A model helicopter's flybar is pitched by a light frame round the rotor head, and this part is one of the frame's two long sides. It runs parallel to the flybar, 30 mm from it, between two end pieces whose inner faces are 77 mm apart; an M2.5 screw comes through each and reaches 4 mm in. A linkage ball on an M2.5 stud, with 4 mm of thread, stands at mid-length on the side away from the flybar, its centre 4.5 mm off the surface. A rod loads that ball with up to 13 N, square to the stud. The frame turns at 2,000 rpm. Yearly need: 2,000.

This is a short beam with a load at its middle, so plain round bar is enough: 6061-T6, 5 mm across, cut to 77 mm and chamfered.

The stud's hole goes right through the middle, where the bending is greatest. The moment is 13 x 77 / 4 = 250 N mm. With the 2.5 mm hole the section keeps a modulus of about 9.7 mm³, so the stress is 26 MPa, a tenth of the alloy's yield. Spin adds about 5 N, spread along the bar.

The ball's centre is 7 mm from the bar's axis, so the rod also twists the bar, with 13 x 7 = 91 N mm, or 46 N mm at each end. Only friction on the end faces keeps a round bar from turning. At a friction of 0.15 and a mean radius of 1.8 mm, that takes 46 / (0.15 x 1.8) = 170 N of clamping. An M2.5 screw tightened to 0.35 N m gives about 700 N, so the bar holds, but both screws need that torque and thread locker.

Each end is tapped M2.5, 5.5 mm deep, so the screws clamp before they bottom. The 5 mm diameter leaves 1.25 mm of wall round those threads. A jig holds the bar for the cross hole.

CAD program (CadQuery, mm):

```python
"""Cage bar."""

import cadquery as cq

PITCH = {2: 0.4, 2.5: 0.45, 3: 0.5, 4: 0.7, 7: 0.5}  # M7 is a fine thread
LEAD = 0.3
SHIM = 0.5  # spacer ring between each end piece and the 76 mm seesaw that carries the flybar
SEESAW_L = 76
CAGE_BAR_D = 5


def drill(at, way, d, depth):
    return cq.Workplane(cq.Plane(origin=at, normal=way)).circle(d / 2).extrude(depth)


def tap(at, way, size, depth):
    """A blind tapped hole with its core hole beyond the thread."""
    core = drill(at, way, size - PITCH[size], depth + 2.5 * PITCH[size])
    return drill(at, way, size, depth).union(core)


CAGE_U = SEESAW_L / 2 + SHIM

part = (
    cq.Workplane("XY")
    .circle(CAGE_BAR_D / 2)
    .extrude(CAGE_U, both=True)
    .faces("<Z or >Z")
    .edges()
    .chamfer(LEAD)
    .cut(drill((-CAGE_BAR_D, 0, 0), (1, 0, 0), 2.5, 2 * CAGE_BAR_D))
)
for s in (1, -1):
    part = part.cut(tap((0, 0, s * CAGE_U), (0, 0, -s), 2.5, 5.5))

result = part
```
